- Joins a robot's wrist servo to its gripper. The origin is on the wrist axis; x runs along the jaws and y up.
- Servo horn: a disc 20 across with four M3 threads on a 14 circle and a centre hub 5.6 across that stands 2 proud.
- Gripper: a 2 mm aluminium fin lies flat against this piece, with 3.5 holes at (35, −23.4) and (51, −23.4).
- Load: a 0.2 kg hand and a 0.1 kg cup, 116 from the axis at most. The cup is held 40 to the side of this piece's mid-thickness, on the servo's side. The servo can stall at 1.1 N m.
- The piece swings through 180 degrees with the hand.
- Indoors, in sight. Needed: one a year.

The faces of horn and fin lie in one plane, so a flat piece joins them, and laser-cut acrylic is enough.

Holding hand and cup takes 0.3 × 9.81 × 0.116 = 0.34 N m, but a jam can bring the servo's full 1.1. At the gripper end the piece is 15 wide and 4 thick. If all of that moment acted there, 1,100/148 gives 7 MPa, about a tenth of what cast acrylic bears. A jam at the cup pushes with 1.1/0.116 = 9.5 N, and 40 to the side that also twists the piece with 0.38 N m. On 15 × 4 this adds 380/67 = 6 MPa of shear. Even if both peaks met at one point, the pull would be about 10 MPa, a seventh of what the acrylic bears.

Round the wrist it is a disc of radius 14, which leaves more than 5 mm outside the horn screws. A 6 mm centre hole fits over the horn's hub, and four 3.5 holes take its screws. Straight edges run from the disc to a rounded end about the two gripper bolts. There are no sharp inner corners, where acrylic would start to crack.

The model, in OpenSCAD:

```openscad
// Hand cheek. The origin is on the wrist, x along the jaws.

$fn = 96;

M3_CLEAR = 3.5;
HORN_BOLT_R = 7;
HORN_PILOT_D = 6;
HAND_REACH = 43;
HAND_DROP = 37.4;
CHEEK_T = 4;
CHEEK_R = 14;
CHEEK_BOLTS = [[-8, -14], [8, -14]];
CHEEK_END_R = 7.5;

function polar(radius, angle, centre = [0, 0]) =
    centre + radius * [cos(angle), sin(angle)];

module holes(points, diameter) {
    for (p = points)
        translate(p)
            circle(d = diameter);
}

function horn_bolts(count = 4) =
    [for (k = [0 : count - 1]) polar(HORN_BOLT_R, 90 + 360 / count * k)];

module horn_seat(count = 4) {
    holes([[0, 0]], HORN_PILOT_D);
    holes(horn_bolts(count), M3_CLEAR);
}

bolts = [for (b = CHEEK_BOLTS) [HAND_REACH + b[0], -HAND_DROP - b[1]]];

module cheek() {
    linear_extrude(CHEEK_T)
        difference() {
            union() {
                circle(CHEEK_R);
                hull()
                    holes(bolts, 2 * CHEEK_END_R);
                polygon([
                    polar(CHEEK_R, 240),
                    polar(CHEEK_END_R, 240, bolts[0]),
                    polar(CHEEK_END_R, 70, bolts[1]),
                    polar(CHEEK_R, 70)
                ]);
            }
            horn_seat();
            holes(bolts, M3_CLEAR);
        }
}

cheek();
```
